Design one hub that fits both the motor shaft and the pump shaft of a vacuum pump. The two hubs face each other and drive through a rubber cushion. That makes 2,000 hubs a year.

Datum is the common shaft axis and the end face of either shaft:

- Both shafts are 9 mm in diameter, with 10 mm of length for the hub. Each has a 3 × 3 × 8 mm key standing 1.2 mm proud.
- The shaft ends are 7.5 mm apart.
- The cushion is 30 mm in diameter and 6 mm thick. It has four slots 8 mm wide, at 90°, open outward from 7 mm off the axis. Each hub uses two opposite slots.
- They have 52 mm of clear diameter. A tool can enter only from below, over the last 7 mm of each shaft.

The torque is 0.82 Nm at 1,400 rpm, running all day. The motor must never push the pump shaft endways, and the hubs must not creep along their shafts.

Two jaws on a round body let the same piece serve both shafts: the second hub is simply turned 90°. The hub is turned from 6061-T6 bar, the jaws are milled and the keyway is broached, so it needs no tooling of its own.

The jaws are 8 mm wide to fill the cushion's slots and 6 mm high. Across a 7.5 mm gap, their tips stay 1.5 mm from the other hub, so no end push passes. Chamfers of 0.8 mm guide them into the rubber.

At 11 mm mean radius each jaw carries 820 / (2 × 11) = 37 N, which is little for aluminium. The key loads it more: 820 / 4.5 = 182 N on 1.2 × 5 mm of keyway side is 30 MPa, still well within this alloy.

An M4 set screw stops the hub creeping. It sits opposite the keyway, where it presses on the round shaft and pulls the key side tight. At mid-length, it can be reached from below.

The part in build123d (millimetres):

```python
"""Coupling hub."""

from build123d import *

DOWN = (Align.CENTER, Align.CENTER, Align.MAX)
CUT = Mode.SUBTRACT
SHAFT_D = 9
KEY = 3
KEYWAY_R = 5.9
HUB_D = 30
HUB_L = 10
JAW_W, JAW_ROOT, JAW_L, JAW_LEAD = 8, 7, 6, 0.8


def holes(places, d, z, depth, plane=Plane.XY):
    """Cylinders that go down from z, to be cut away."""
    return [Solid.make_cylinder(d / 2, depth, Plane(plane.location * Pos(x, y, z - depth))) for x, y in places]


def edges_at(part, z):
    return part.edges().filter_by(lambda e: abs(e.bounding_box().min.Z - z) + abs(e.bounding_box().max.Z - z) < 0.01)


CENTRE = [(0, 0)]

with BuildPart() as hub:
    Cylinder(HUB_D / 2, HUB_L, align=DOWN)
    with BuildSketch():
        Circle(HUB_D / 2)
        Rectangle(HUB_D + 2, JAW_W, mode=Mode.INTERSECT)
        Rectangle(2 * JAW_ROOT, HUB_D, mode=CUT)
    extrude(amount=JAW_L)
    chamfer(edges_at(hub, JAW_L).filter_by(Axis.X), JAW_LEAD)
    add(holes(CENTRE, SHAFT_D, 0, HUB_L), mode=CUT)
    Box(KEYWAY_R, KEY, HUB_L, align=(Align.MIN, Align.CENTER, Align.MAX), mode=CUT)
    add(holes([(0, -HUB_L / 2)], 4, 0, HUB_D / 2, Plane.YZ), mode=CUT)

result = hub.part
```
